This housing bolts a small servo motor to its machine and holds the front bearing. Distances run back from the mounting face.

1. Machine: flange 90 mm square, pilot 80 h7 standing 5 forward, four M6 bolts on a 100 circle at the corners, heads behind the flange.
2. Motor frame: joint at 29.5, with an 85 mm spigot 2 long and an O-ring of 85 × 1. Outside it is a 90 mm round with two rails on each of four sides, 7.4 wide, centred 24 either side of the middle, their tops 45.5 from the axis. Four M4 × 35 screws with 1.2 spring washers enter from the front on a 95 circle, 15° anticlockwise of the M6 bolts, with heads below the mounting face.
3. Bearing 47 × 14, rear face at 21.8, free to slide. A spring pack 2.8 high ahead of it pushes with 180 N. Radial load is 805 N.
4. A 19 mm shaft passes through. Users may add a 19 × 35 × 7 lip seal from the front.
5. Coil ends fill radii 28 to 39.6 from 18.9 rearward.
6. IP67 except at the shaft; 20,000 a year.

At 20,000 a year a die casting in A380 gives flange, skirt and bearing boss in one piece. Only pilot, face, seats, joint and holes are then machined.

The bearing boss is 53.4 across at its end, which leaves 3.2 of wall round the seat and 1.3 to the coil ends. Six ribs tie it to the front wall. The spring pack bears on a shoulder at 5, and the lip seal's seat is 35 across and 7 deep.

A ring-shaped recess in the pilot leaves a 3 mm wall in place of a thick slab that would cool slowly and turn porous. Three ribs cross it.

Notches 5.8 deep sink each M4 head and washer 0.6 below the face. At the corners the skirt is drawn in to a radius of 42.6, which clears a 10 mm bolt head by 2.4. A lip behind it carries the O-ring joint. These reliefs are undercut, so the die has two slides.

The part in CadQuery (millimetres):

```python
"""Front bracket. z runs forward along the shaft's axis from the mounting face, so distances back from that face are negative."""

import math
import cadquery as cq

PILOT_Z = 5
FLANGE_BACK = -10
FRONT_JOINT = -29.5
STOCK = 0.5  # on each machined face
DRAFT, CORE_DRAFT = 1, 2
RIB_T, FLUTE_R = 2.4, 41.7
TIE_CORE = 4.3
LEAD = 0.4  # lead-in chamfers
REGISTER_D = 85
REGISTER_DEPTH = 2.2
FRAME_GLAND = (1.4, 0.78)
BODY_R = 45
RAIL_IN = 20.3
RAIL_OUT = 27.7
RAIL_TOP = 45.5
TIE_CIRCLE = 95
TIE_ANGLE = 60
FLANGE_W, FLANGE_DIAGONAL, FLANGE_DRAFT = 90, 120, 1.7
PILOT_D = 80
MOUNT_CIRCLE, MOUNT_D = 100, 6.6
RECESS_R, HUB_R, RECESS_Z = 36.5, 23.5, -3
FACE_RIB_W, FACE_RIB_Z = 10, 1.5
SEAL_SEAT_D, SEAL_SEAT_Z, THROAT_D = 35, -2, 28  # takes a lip seal 19 x 35 x 7
NOTCH_W, NOTCH_Z = 10, -5.8
BAR_FRONT, BAR_BACK = -9, -13
RELIEF_R, RELIEF_END = 42.6, -26  # room for the heads of the mounting bolts
FRONT_WALL_Z, FRONT_ROOM_R, FRONT_BOSS_R = -6, 40, 26.7
GUTTER_Z, FRONT_FLUTE, RAIL_POCKET = -3.4, (17, 39), (4.7, 24)  # core out the flange and the four plain rails
RAIL_RISE = 0.3  # what the draft adds to the cast rails at the flange
AXIS_HEIGHT = RAIL_TOP + RAIL_RISE
FRONT_BEARING = (20, 47, 14, 28.6)
WAVE_T = 0.6
WAVE_HIGH = 2.2
WAVE_SEAT, WAVES = -5, 2  # nested, they push 180 N within 45, and hold the rotor back against the rear bearing
FRONT_BEARING_Z = WAVE_SEAT - WAVE_HIGH - (WAVES - 1) * WAVE_T - FRONT_BEARING[2]  # rear face
BEARING_PLAY = 0.02
CLEARANCE = {2.5: 2.9, 3: 3.4, 4: 4.5}


def polar(r, angle):
    return r * math.cos(math.radians(angle)), r * math.sin(math.radians(angle))


def lean(length, angle):
    return length * math.tan(math.radians(angle))


MOUNT_HOLES = [polar(MOUNT_CIRCLE / 2, 45 + 90 * k) for k in range(4)]
TIE_HOLES = [polar(TIE_CIRCLE / 2, TIE_ANGLE + 90 * k) for k in range(4)]
RAIL_POCKETS = [(-x, y) for x, y in TIE_HOLES]


def bore_mouth(d, z, way):
    """The chamfered mouth of a bore in a face at z; way is the direction into the metal."""
    return [(d / 2 + LEAD, z), (d / 2, z + way * LEAD)]


def register(d, z, way, gland):
    """An O-ring gland, then the counterbore that centres the next housing."""
    width, depth = gland
    floor = z + way * REGISTER_DEPTH
    return [(d / 2 + width, z), (d / 2 + width, z + way * depth), (d / 2 + 0.2, z + way * depth), (d / 2, z + way * (depth + 0.2)), (d / 2, floor)]


PILOT_PROFILE = [(PILOT_D / 2 - LEAD, PILOT_Z), (PILOT_D / 2, PILOT_Z - LEAD), (PILOT_D / 2, 0)]
SEAL_SEAT_PROFILE = [(SEAL_SEAT_D / 2 + 0.5, PILOT_Z), (SEAL_SEAT_D / 2, PILOT_Z - 0.9), (SEAL_SEAT_D / 2, SEAL_SEAT_Z), (THROAT_D / 2, SEAL_SEAT_Z), (THROAT_D / 2, WAVE_SEAT - 1)]
FRONT_REGISTER = register(REGISTER_D, FRONT_JOINT, 1, FRAME_GLAND)
FRONT_SEAT_D = FRONT_BEARING[1] + BEARING_PLAY
FRONT_BOSS_Z = FRONT_BEARING_Z
FRONT_SEAT_PROFILE = [*bore_mouth(FRONT_SEAT_D, FRONT_BOSS_Z, 1), (FRONT_SEAT_D / 2, WAVE_SEAT)]


def outline(points):
    """A sketch through (x, y) points; a third number rounds that corner."""
    sketch = cq.Sketch().polygon([p[:2] for p in [*points, points[0]]])
    for x, y, radius in (p for p in points if len(p) == 3):
        sketch = sketch.reset().vertices(cq.selectors.NearestToPointSelector((x, y, 0))).fillet(radius)
    return sketch.reset()


def half_section(points):
    """The outline of (radius, z) points, ready to revolve about z."""
    return cq.Workplane("XZ").placeSketch(outline(points))


def bored(profile, way):
    """What a boring tool takes: all inside the profile, which it enters toward way."""
    (r, z), (_, floor) = profile[0], profile[-1]
    return half_section([(0, z - way), (r, z - way), *profile, (0, floor)]).revolve()


def faced(profile, way):
    """What a turning tool takes: the stock ahead of the profile and all round it, entered toward way."""
    (_, z), (_, shoulder) = profile[0], profile[-1]
    return half_section([(0, z - 3 * way), (0, z), *profile, (70, shoulder), (70, z - 3 * way)]).revolve()


def around(part, count, start=0):
    """Copies of a part, evenly spaced about z."""
    return cq.Workplane().newObject([part.rotate((0, 0, 0), (0, 0, 1), start + 360 / count * k).val() for k in range(count)])


def core_pin(diameter, depth, draft=2.5):
    """A cored hole below z = 0."""
    return cq.Solid.makeCone(diameter / 2 - lean(depth, draft), diameter / 2, depth, cq.Vector(0, 0, -depth), cq.Vector(0, 0, 1))


def from_behind(z):
    """A plane at z that looks rearward, with y still up."""
    return cq.Plane(origin=(0, 0, z), xDir=(-1, 0, 0), normal=(0, 0, -1))


def holes_from_behind(points, z):
    return cq.Workplane(from_behind(z)).pushPoints([(-x, y) for x, y in points])


def gusset(inner, outer, floor, inner_top, outer_top):
    """A drafted rib along x that is blended into the floor and falls from inner_top to outer_top."""
    root, up = RIB_T / 2, math.copysign(1, inner_top - floor)
    ends = []
    for top in (inner_top, outer_top):
        side = [(root + 1.2, floor - up / 2), (root + 1.2, floor), (root, floor, 0.8), (root - lean(abs(top - floor), CORE_DRAFT), top, 0.5)]
        ends.append(outline(side + [(-p[0], *p[1:]) for p in side[::-1]]))
    return (
        cq.Workplane("YZ", origin=(inner, 0, 0))
        .placeSketch(ends[0], ends[1].moved(cq.Location(cq.Vector(0, 0, outer - inner))))
        .loft(ruled=True)
    )


def flute(start, end, width, mouth, floor):
    """A hollow in a bracket's inner wall between two angles, which thins what stands outside it."""
    section = (
        cq.Sketch()
        .arc(polar(FLUTE_R, start), polar(FLUTE_R, (start + end) / 2), polar(FLUTE_R, end))
        .segment(polar(FLUTE_R - width, end))
        .segment(polar(FLUTE_R - width, start))
        .close()
        .assemble()
        .reset()
        .vertices(">X or >Y")
        .fillet(2)
        .reset()
    )
    return cq.Workplane(origin=(0, 0, mouth)).placeSketch(section).extrude(floor - mouth, taper=DRAFT)


def cast_spigot(diameter, face, end):
    """A spigot as cast, with stock and draft, blended into its face."""
    r, into = diameter / 2 + STOCK, math.copysign(0.2, face - end)
    return half_section([(0, face + into), (r + 1.3, face + into), (r + 1.3, face), (r + 0.1, face, 0.8), (r - 0.1, end), (0, end)]).revolve()


def face_recess():
    """The ring-shaped recess in the pilot, less its three ribs."""
    side = lean(PILOT_Z - RECESS_Z, 4)
    rib_feet = (
        cq.Sketch()
        .parray((HUB_R + RECESS_R) / 2, -90, 360, 3)
        .rect(RECESS_R - HUB_R + 6, FACE_RIB_W + 2 * lean(FACE_RIB_Z - RECESS_Z, 6))
        .reset()
    )
    ribs = cq.Workplane(origin=(0, 0, RECESS_Z)).placeSketch(rib_feet).extrude(FACE_RIB_Z - RECESS_Z, taper=6)
    recess = (
        half_section([(HUB_R - side / 8, PILOT_Z + 1), (HUB_R + side, RECESS_Z), (RECESS_R - side, RECESS_Z), (RECESS_R + side / 8, PILOT_Z + 1)])
        .revolve()
        .cut(ribs)
    )

    def upright(e):
        box = e.BoundingBox()
        return abs(box.zmin - RECESS_Z) < 0.01 and abs(box.zmax - FACE_RIB_Z) < 0.01 and e.Length() < 6 and abs(e.Center().y) > 0.1

    def level(z):
        return lambda e: all(abs(v.Z - z) < 0.01 for v in e.Vertices())

    recess = recess.edges().filter(upright).fillet(1.6)
    recess = recess.edges().filter(level(RECESS_Z)).fillet(1.4)
    recess = recess.edges().filter(level(FACE_RIB_Z)).fillet(0.5)

    # the third round the lowest rib, repeated
    third = (
        cq.Workplane(origin=(0, 0, RECESS_Z - 1))
        .polyline([(0, 0), polar(100, -150), polar(100, -30)])
        .close()
        .extrude(PILOT_Z - RECESS_Z + 3)
    )
    return around(recess.intersect(third), 3)


def side_scoop():
    """The hollow between two rails, down to the round skirt."""
    back = FRONT_JOINT - 2
    skirt = cq.Solid.makeCone(BODY_R - lean(3, DRAFT), BODY_R + lean(17, DRAFT), 20, cq.Vector(0, 0, FRONT_JOINT - 3), cq.Vector(0, 0, 1))
    return (
        cq.Workplane(origin=(0, BODY_R, back))
        .rect(2 * RAIL_IN, 20)
        .extrude(BAR_BACK - back, taper=DRAFT)
        .cut(cq.Workplane(obj=skirt))
        .edges()
        .filter(lambda e: e.BoundingBox().zlen > 10 and e.Center().y < BODY_R)
        .fillet(0.8)
    )


def corner_skirt():
    """The skirt between the rails at one corner: sunk for the bolt's head, with a lip at the joint."""
    back = FRONT_JOINT - STOCK
    corner = cq.Workplane().box(FLANGE_W / 2 - 25, FLANGE_W / 2 - 25, 80, centered=(False, False, True)).translate((24, 24, 0))
    return (
        half_section([(30, FLANGE_BACK), (FLANGE_DIAGONAL / 2 - 1, FLANGE_BACK), (RELIEF_R, FLANGE_BACK - 0.35, 0.8), (RELIEF_R, RELIEF_END), (BODY_R, RELIEF_END - 0.8), (BODY_R - 0.06, back), (30, back)])
        .revolve(90)
        .intersect(corner)
    )


def rail_outline(inset):
    """The outline of two opposite rails, drawn in all round by inset."""
    height = AXIS_HEIGHT - inset
    root = RAIL_OUT + RAIL_RISE + lean(AXIS_HEIGHT, DRAFT) - inset / math.cos(math.radians(DRAFT))
    tip, radius = root - lean(height, DRAFT), 0.7 - inset
    return outline([(-tip, -height, radius), (tip, -height, radius), (root, 0), (tip, height, radius), (-tip, height, radius), (-root, 0)])


def front_bracket_casting():
    back, seat = FRONT_JOINT - STOCK, FRONT_SEAT_D / 2
    flange = cq.Sketch().rect(FLANGE_W, FLANGE_W).circle(FLANGE_DIAGONAL / 2, mode="i").reset().vertices().fillet(2).reset()
    casting = (
        cq.Workplane(origin=(0, 0, FLANGE_BACK))
        .placeSketch(flange)
        .extrude(STOCK - FLANGE_BACK, taper=FLANGE_DRAFT)
        .union(cast_spigot(PILOT_D, STOCK, PILOT_Z))
    )
    for turn in (0, 90):  # the rails, as two crossed bars
        for reach in (BAR_FRONT, back):
            length = reach - FLANGE_BACK
            end = rail_outline(lean(abs(length), DRAFT)).moved(cq.Location(cq.Vector(0, 0, length)))
            bar = cq.Workplane(origin=(0, 0, FLANGE_BACK)).placeSketch(rail_outline(0), end).loft()
            casting = casting.union(bar.rotate((0, 0, 0), (0, 0, 1), turn))
    casting = casting.cut(around(side_scoop(), 4)).union(around(corner_skirt(), 4))
    casting = casting.cut(face_recess())

    # notches for the screw heads
    narrowing = 2 * lean(1 - NOTCH_Z, CORE_DRAFT)
    notch = (
        cq.Workplane(origin=(5, 0, 1))
        .slot2D(10 + NOTCH_W + 0.2, NOTCH_W + 0.2)
        .workplane(offset=NOTCH_Z - 1)
        .slot2D(10 + NOTCH_W + 0.2 - narrowing, NOTCH_W + 0.2 - narrowing)
        .loft()
    )
    for k, (x, y) in enumerate(TIE_HOLES):
        casting = casting.cut(notch.rotate((0, 0, 0), (0, 0, 1), 90 + 90 * k).translate((x, y, 0)))

    room = [(0, PILOT_Z + 1), (SEAL_SEAT_D / 2 - 0.35, PILOT_Z + 1), (SEAL_SEAT_D / 2 - 0.7, SEAL_SEAT_Z + STOCK, 0.8), (THROAT_D / 2 - 0.4, SEAL_SEAT_Z + STOCK), (THROAT_D / 2 - 0.6, WAVE_SEAT - STOCK),
            (seat - 0.8, WAVE_SEAT - STOCK, 0.8), (seat - 0.25, FRONT_BOSS_Z), (FRONT_BOSS_R, FRONT_BOSS_Z), (FRONT_BOSS_R + 0.55, FRONT_WALL_Z, 1.5), (FRONT_ROOM_R - 2.8, FRONT_WALL_Z, 1),
            (FRONT_ROOM_R - 1.7, GUTTER_Z, 0.7), (FRONT_ROOM_R, GUTTER_Z, 0.7), (FRONT_ROOM_R + 0.6, FRONT_JOINT + REGISTER_DEPTH - STOCK), (REGISTER_D / 2 - 0.6, FRONT_JOINT + REGISTER_DEPTH - STOCK, 0.8), (REGISTER_D / 2 - 0.5, back), (0, back)]
    casting = casting.cut(half_section(room).revolve())
    casting = casting.cut(around(flute(*FRONT_FLUTE, 3.4, FRONT_JOINT, GUTTER_Z), 4))
    casting = casting.union(around(gusset(FRONT_BOSS_R - 1, FRONT_ROOM_R - 3, FRONT_WALL_Z, -17, -8), 6, 30))

    mount_pin = core_pin(MOUNT_D - 0.45, STOCK - FLANGE_BACK + 1)
    tie_pin = core_pin(TIE_CORE, (NOTCH_Z - back) / 2)
    rail_pin = core_pin(*RAIL_POCKET, DRAFT)
    return (
        casting
        .cut(cq.Workplane(origin=(0, 0, STOCK)).pushPoints(MOUNT_HOLES).eachpoint(lambda loc: mount_pin.moved(loc), True))
        .cut(cq.Workplane(origin=(0, 0, NOTCH_Z)).pushPoints(TIE_HOLES).eachpoint(lambda loc: tie_pin.moved(loc), True))
        .cut(holes_from_behind(TIE_HOLES, back).eachpoint(lambda loc: tie_pin.moved(loc), True))
        .cut(holes_from_behind(RAIL_POCKETS, back).eachpoint(lambda loc: rail_pin.moved(loc), True))
    )


joint_stock = cq.Workplane(origin=(0, 0, FRONT_JOINT)).rect(150, 150).extrude(-5)

bracket = (
    front_bracket_casting()
    .cut(faced(PILOT_PROFILE, -1))
    .cut(bored(SEAL_SEAT_PROFILE, -1))
    .cut(joint_stock)
    .cut(bored(FRONT_REGISTER, 1))
    .cut(bored(FRONT_SEAT_PROFILE, 1))
    .copyWorkplane(cq.Workplane("XY"))
    .pushPoints(MOUNT_HOLES)
    .hole(MOUNT_D, 12)
    .pushPoints(TIE_HOLES)
    .hole(CLEARANCE[4])
)

result = bracket
```
